Please design the return spring for a bicycle brake arm. Datum is the arm's pivot; x points away from the wheel, z up, y back from the hub's front face.

It has to fit round an 11.8 mm tube, inside an 18 mm bore, between y = 10.6 and 17.6. One end pushes the arm outward in a 3 mm notch at x = 6.3, y = 11.8, z = 78. The other rests on the tip of a 3 mm adjusting screw at y = 16.2. The screw slopes 20° down toward the wheel; its axis passes 10 mm below the pivot, and its tip stands 8.3 mm outward of it, measured along the screw.

The arm needs at least 450 N·mm when it stands 7.4° outward of upright, and must spring out by 27° or more when unhooked. It also swings 5° inward, and the screw can add 5.4° of wind-up. Play in the neighbours eats 4°. Wet and salty; 300,000 a year.

A torsion coil round the tube suits the space: 2 mm patented spring wire, wire formed and zinc-flake coated, just under two turns. The coil is formed 13.1 mm inside and 17.1 mm outside. Wound up with the arm upright it is 12.6 mm inside and 16.6 mm outside, so it clears the tube by 0.4 mm and the bore by 0.7 mm. It takes up about 6.4 of the 7 mm depth.

This wire length gives about 24 N·mm per degree. I wind it up 33° with the arm upright, which leaves 29° after play. At 7.4° outward that is 24 × 21.6 = 518 N·mm, and the unhooked arm goes out about 29°.

The worst case is 29 + 5 + 5.4 = 39.4°, or 946 N·mm. In 2 mm wire that is 946 / 0.785 ≈ 1,200 MPa, right at my limit for this wire, so there is no reserve for a longer screw.

The long leg reaches 84 mm, 6 mm past the notch. The short leg is 12.5 mm, enough to cross the screw's tip. Both ease out of the coil in wide bends, and the load winds the coil tighter.

The program draws the spring in its free shape, as it is formed. Wire formed to the fitted shape would give no torque with the arm upright, so the long leg stands 33° further outward than it does there, and the coil is wide enough to wind down to the 12.6 mm above.

The part in FreeCAD (millimetres):

```python
"""Right spring in its free shape, as formed; once fitted, with the arm upright, it is wound up 33 degrees."""

from math import atan, degrees

import FreeCAD as App
import Part
from FreeCAD import Vector

PEG_Z = 78
PEG_R = 2.8
NOTCH_X = 6.3
PRELOAD = 33  # degrees, from the free shape to the arm upright
WIRE, COIL_R, COIL_PITCH, SHORT_LEG, LONG_LEG = 2, 7.55, 2.36, 12.5, PEG_Z + 6  # the coil winds down to a radius of 7.3
SCREW_TILT = 20
SCREW_Y = 16.2
SCREW_TIP = 8.3
LEG_LEAN = degrees(atan((SCREW_TIP - NOTCH_X) / (PEG_Z - PEG_R))) - PRELOAD  # toward the wheel, so the free leg leans outward
COIL_ANGLE = 2 * 360 + LEG_LEAN - SCREW_TILT
LEG_Y = SCREW_Y - COIL_PITCH * COIL_ANGLE / 360


def ease(p1, p2, tangent1, tangent2):
    curve = Part.BSplineCurve()
    curve.interpolate(Points=[p1, p2], InitialTangent=tangent1, FinalTangent=tangent2)
    return curve.toShape()


def spring_path():
    """The long leg from its tip, two turns round the bush, and the short leg; each leg eases out of the coil's pitch."""
    start = App.Rotation(Vector(0, 1, 0), -LEG_LEAN)
    end = App.Rotation(Vector(0, 1, 0), -SCREW_TILT)
    axis = App.Placement(Vector(0, LEG_Y, 0), App.Rotation(Vector(1, 0, 0), -90))
    helix = Part.makeHelix(COIL_PITCH, SCREW_Y - LEG_Y, COIL_R)
    helix.Placement = App.Placement(Vector(0, 0, 0), start).multiply(axis)
    coil = helix.Edges[0]
    first, last = coil.FirstParameter, coil.LastParameter

    long_tip, long_root = (start.multVec(Vector(COIL_R, LEG_Y, z)) for z in (LONG_LEG, WIRE))
    short_root, short_tip = (end.multVec(Vector(COIL_R, SCREW_Y, z)) for z in (-WIRE, -SHORT_LEG))
    long_dir = start.multVec(Vector(0, 0, -1))
    short_dir = end.multVec(Vector(0, 0, -1))
    return Part.Wire([
        Part.LineSegment(long_tip, long_root).toShape(),
        ease(long_root, coil.valueAt(first), long_dir, coil.tangentAt(first)),
        coil,
        ease(coil.valueAt(last), short_root, coil.tangentAt(last), short_dir),
        Part.LineSegment(short_root, short_tip).toShape(),
    ])


path = spring_path()
leg = path.Edges[0]
profile = Part.Wire([
    Part.Circle(leg.valueAt(leg.FirstParameter), leg.tangentAt(leg.FirstParameter), WIRE / 2).toShape()
])
result = path.makePipeShell([profile], True, False)
Part.show(result)
```
